Design the plate that shuts a toy drone's hollow column from below and carries its legs. Datum: centre of the column's lower end, z up, front toward -y.

- Column: 39.6 mm square outside, corners 10.5, wall 1.1.
- Two posts come down inside from the column's top plate, at x ±14.8, y -5.8. They end at z 40, with pilots for 1.7 mm screws.
- The power board hangs inside: 1 mm thick, y -12 to -13, lower edge z 4. It must be caught unseen and held.
- Lamp board below, top face z -3.5. The leg frame's screws come up through it at (-12.5, 12.5) and (12.5, -12.5), with head seats at z -5.3.
- Its sockets, 7.5 x 3.5 and 4.5 x 3.5 mm, stand up through the plate at x -6.3 and 8.3, y -7.65.
- On each side a lamp ring, 5.4 mm across with a 6.4 mm flange, is centred on z 0, from 17.3 mm out. Behind it the lamp's own 3.8 mm flange starts at 16.3 mm, and the lamp's two leads, 2.54 mm apart, bend down to the lamp board at 14.8 mm.
- The legs carry 171 g at landing.
- 40,000 yearly.

The column's posts end 40 mm up, so the plate sends two hollow posts up toward them. Ordinary 1.7 x 8 mm screws then sit deep inside, to draw both plates against the column, with 6.6 mm of thread. The plate's posts end at z 39.6, 0.4 mm short of the others. If they met at z 40, just as the plates reach the column, posts moulded a little long, or a column a little short, would leave the column loose. The hollows keep the walls near 1 mm, so the tall posts don't sink.

It is an ABS moulding, 1.4 mm thick, that parts where the column stands on it. A rim 2 mm high centres it in the tube.

Two slotted posts catch the power board. Their mouths flare 4.2 mm toward the front, because the board's end can swing there while the plate is offered up blind. The slot then narrows to hold the board and stops it at z 4.

Solid bosses reach down to the lamp board and take the legs' 6 mm screws with 4.2 mm of thread. Windows pass the two sockets with 0.4 mm all round, and the edge is notched for the four lamps and their rings.

CAD program (build123d, mm):

```python
"""Foot plate. Heights count from the floor under the legs: the brief's z 0 is COLUMN_FOOT, 62."""

import functools
import math
from build123d import *

WALL = 1.1
RIB = 1.0
RIB_DRAFT = 0.6
GAP = 0.1  # between mouldings that sit in each other
PILOT, CLEAR, HEAD_ROOM, BOSS_D, CUP_D = 1.35, 1.9, 3.6, 3.8, 5.6  # for 1.7 mm tapping screws
MID_SCREW = 6
TIP_ROOM = 0.7
COLUMN_FOOT = 62
FOOT_PLATE_Z = 60.6
COLUMN_W = 39.6
COLUMN_CORNER = 10.5
LAMP_L = 5.2
LAMP_TIP = 21.5
BEZEL_D = 5.4
BEZEL_BACK, BEZEL_FLANGE = LAMP_TIP - LAMP_L + 1, 6.4  # on the lamp's own flange, and behind the walls
LAMP_WINDOW_R = 13.8
LAMP_WINDOW_W = 4.4
SPIGOT_DEPTH = 2  # of both plates in the column
TIES = [(-14.8, -5.8), (14.8, -5.8)]
TIE_Z = 102  # where the top plate's posts end
TIE_GAP = 0.4  # between the posts, so that the screws clamp the column
BASE_SCREWS = [(-12.5, 12.5), (12.5, -12.5)]
POWER_Z = (66, 138)
POWER_T = 1
POWER_Y = -12
POWER_SLOT = 1.6
FOOT_SLOT_X = (5, 6.6)
TOP_FUNNEL = 1
FOOT_FUNNEL = 4.2
LAMP_BOARD_T = 0.8
LAMP_BOARD_Z = 57.7
LINK_SOCKET = (-6.3, -8.1)
CHARGE_SOCKET = (8.3, -8.1)
ZH = dict(pitch=1.5, ends=3, depth=3.5, height=4.5, plug=1.2, hole=0.7, offset=0.45)  # JST ZH, 1 A
LOW = (Align.CENTER, Align.CENTER, Align.MIN)
CUT = Mode.SUBTRACT


def both(half):
    return (-half, half)


def slope(height, angle):
    return height * math.tan(math.radians(angle))


def drafted(outline, z0, z1, draft=RIB_DRAFT, mode=Mode.ADD):
    """Extrudes a sketch from z0 to z1, up or down, narrowing by the draft."""
    prism = Solid.extrude(outline.face().translate((0, 0, z0)), Vector(0, 0, z1 - z0))
    sides = [face for face in prism.faces() if abs(face.normal_at().Z) < 0.5]
    add(prism.draft(sides, Plane((0, 0, z0), z_dir=(0, 0, z1 - z0)), draft), mode=mode)


def rib(x, y, z0, z1, mode=Mode.ADD, corner=0, draft=RIB_DRAFT):
    """A drafted rib, pad or pocket between the limits x and y, with its root on z0."""
    with BuildSketch() as outline:
        with Locations((sum(x) / 2, sum(y) / 2)):
            Rectangle(abs(x[1] - x[0]), abs(y[1] - y[0]))
        if corner:
            fillet(outline.vertices(), corner)
    drafted(outline.sketch, z0, z1, draft, mode)


def post(d, z0, z1, mode=Mode.ADD, draft=RIB_DRAFT):
    """A drafted boss or cored hole that is d across at its tip, z1."""
    root = d / 2 + slope(abs(z1 - z0), draft)
    with Locations((0, 0, min(z0, z1))):
        Cone(*((root, d / 2) if z1 > z0 else (d / 2, root)), abs(z1 - z0), align=LOW, mode=mode)


def bore(d, z0, z1, lead_in=0.0):
    """A plain hole from its mouth at z0 to z1."""
    with Locations((0, 0, min(z0, z1))):
        Cylinder(d / 2, abs(z1 - z0), align=LOW, mode=CUT)
    if lead_in:
        post(d, z0, z0 + math.copysign(lead_in, z1 - z0), CUT, 45)


def pilot(z0, z1, d=PILOT):
    """A cored hole for a tapping screw, d across at half its depth, with a lead-in."""
    post(d - slope(abs(z1 - z0), RIB_DRAFT), z0, z1, CUT)
    post(d - 0.2, z0, z0 + math.copysign(0.4, z1 - z0), CUT, 45)


def screw_cup(z0, z1, hole=CLEAR):
    """A hollow post from the outer face z0 to z1, whose floor takes a screw's head."""
    way = math.copysign(1, z1 - z0)
    post(CUP_D, z0 + way * WALL / 2, z1)
    post(HEAD_ROOM, z0, z1 - way * RIB, CUT)
    bore(hole, z1, z1 - way * RIB)


def rounded(width, corner, inset=0.0, depth=None):
    with BuildSketch() as outline:
        RectangleRounded(width - 2 * inset, (depth or width) - 2 * inset, corner - inset)
    return outline.sketch


def plate_spigot(inset, z0, z1):
    """The rim that centres a plate in the column."""
    with BuildPart() as rim:
        drafted(rounded(COLUMN_W, COLUMN_CORNER, inset + WALL + GAP), z0, z1, 2)
        drafted(rounded(COLUMN_W, COLUMN_CORNER, inset + WALL + GAP + RIB), z1, z0, mode=CUT)
    return rim.part


def card_slot(x, z0, shoulder, funnel):
    """A post on z0 with a slot for the power board's edge, which stops on the shoulder. Its mouth flares, by funnel toward the column's face."""
    way, front, back, land = math.copysign(1, shoulder - z0), POWER_Y - POWER_T - GAP, POWER_Y + GAP, 0.7
    throat = shoulder + way * POWER_SLOT
    mouth = throat + way * 1.5 * funnel
    with BuildPart() as slot:
        rib(x, (front - funnel - land, back + TOP_FUNNEL + land), z0, mouth)
        with BuildSketch(Plane.YZ.offset(sum(x) / 2)):
            Polygon((front + GAP / 5, shoulder), (front, throat), (front - funnel, mouth), (back + TOP_FUNNEL, mouth), (back, throat), (back - GAP / 5, shoulder), align=None)
        extrude(amount=abs(x[1] - x[0]), both=True, mode=CUT)
    return slot.part


def socket_size(series, pins):
    return series["ends"] + (pins - 1) * series["pitch"], series["depth"]


@functools.cache
def make_foot_plate():
    """Shuts the column from below, with a notch for a lamp on each side."""
    board_top, rim = LAMP_BOARD_Z + LAMP_BOARD_T, COLUMN_FOOT + SPIGOT_DEPTH
    with BuildPart() as plate:
        drafted(rounded(COLUMN_W, COLUMN_CORNER), COLUMN_FOOT, FOOT_PLATE_Z, 3)
        add(plate_spigot(0, COLUMN_FOOT, rim))
        with PolarLocations(0, 4):
            for x, width in (((LAMP_WINDOW_R, COLUMN_W / 2), LAMP_WINDOW_W), ((BEZEL_BACK - GAP, COLUMN_W), BEZEL_D + GAP),
                             ((BEZEL_BACK - 2 * GAP, COLUMN_W / 2 - WALL), BEZEL_FLANGE + 3 * GAP)):
                rib(x, both(width / 2), FOOT_PLATE_Z, rim, CUT)
        with Locations(*TIES):
            screw_cup(FOOT_PLATE_Z, TIE_Z - TIE_GAP)
        with Locations(*BASE_SCREWS):
            post(BOSS_D, FOOT_PLATE_Z, board_top)
            post(BOSS_D, COLUMN_FOOT, POWER_Z[0] - 0.3)
            pilot(board_top, LAMP_BOARD_Z - RIB + MID_SCREW + TIP_ROOM)
        for side in (-1, 1):
            add(card_slot([side * x for x in FOOT_SLOT_X], COLUMN_FOOT, POWER_Z[0], FOOT_FUNNEL))
        for at, pins in ((LINK_SOCKET, 4), (CHARGE_SOCKET, 2)):
            with Locations((at[0], at[1] + ZH["offset"])):
                rib(*[both(size / 2 + 0.4) for size in socket_size(ZH, pins)], FOOT_PLATE_Z, COLUMN_FOOT, CUT, corner=0.5)
    return plate.part


result = make_foot_plate()
```
